In each leg of a guide unit's aluminium body, two ball bushings sit in one straight bore with a 20 mm rod running through them. Something must keep them apart and leave room for grease that lasts the unit's life.

- Bore: 27.985 to 28.006 mm.
- Inner ends of the bushings: 68.4 mm apart.
- It slides in by hand from one end, past a snap ring groove, before the second bushing is pressed in.
- It must not pass pressing force from one bushing to the other, nor touch the rod.
- Grease space round the rod: at least 8 cm³.
- Up to 80 °C.
- 2,000 a year.

This is a plain tube, and play matters more than fit. I make it 27.8 mm outside, about 0.2 under the bore, so it slides in by hand. At 68.2 mm long it has 0.2 mm of end play, and the second bushing can be pressed home without pushing on the first.

The 24 mm bore stands 2 mm clear of the rod all round and holds π/4 x (24² - 20²) x 68.2 = 9.4 cm³ of grease. That leaves a wall of 1.9 mm, ample for a part that only stops a bushing from wandering.

Aluminium grows with the body, so heat hardly changes the end play. The tube is skimmed and parted from drawn stock, then faced to length. Chamfers of 0.5 mm on the outer edges help it past the groove.

The part in CadQuery (millimetres):

```python
"""Spacer tube."""

import cadquery as cq

LEAD_IN = 0.5  # chamfer on the tube's outer edges
BODY_L = 140
BUSH_D = 28
BUSH_L = 30
WIPER_L = 4
WIPER_SUNK = 0.5
GROOVE_W = 1.3
WIPER_SEAT = WIPER_SUNK + WIPER_L
BUSH_SUNK = WIPER_SEAT + GROOVE_W  # from the leg's end to the bushing
BUSH_SEAT = BUSH_SUNK + BUSH_L
SPACER_PLAY = 0.2  # across and endwise: no pressing force passes from one bushing to the other
SPACER_D, SPACER_L = BUSH_D - SPACER_PLAY, BODY_L - 2 * BUSH_SEAT - SPACER_PLAY
SPACER_BORE = 24  # leaves 9 cm3 round the rod for the grease, which is filled for life

spacer = (
    cq.Workplane("XY")
    .circle(SPACER_D / 2)
    .extrude(SPACER_L)
    .edges("%CIRCLE")
    .chamfer(LEAD_IN)
    .faces(">Z")
    .workplane()
    .hole(SPACER_BORE)
)

result = spacer
```
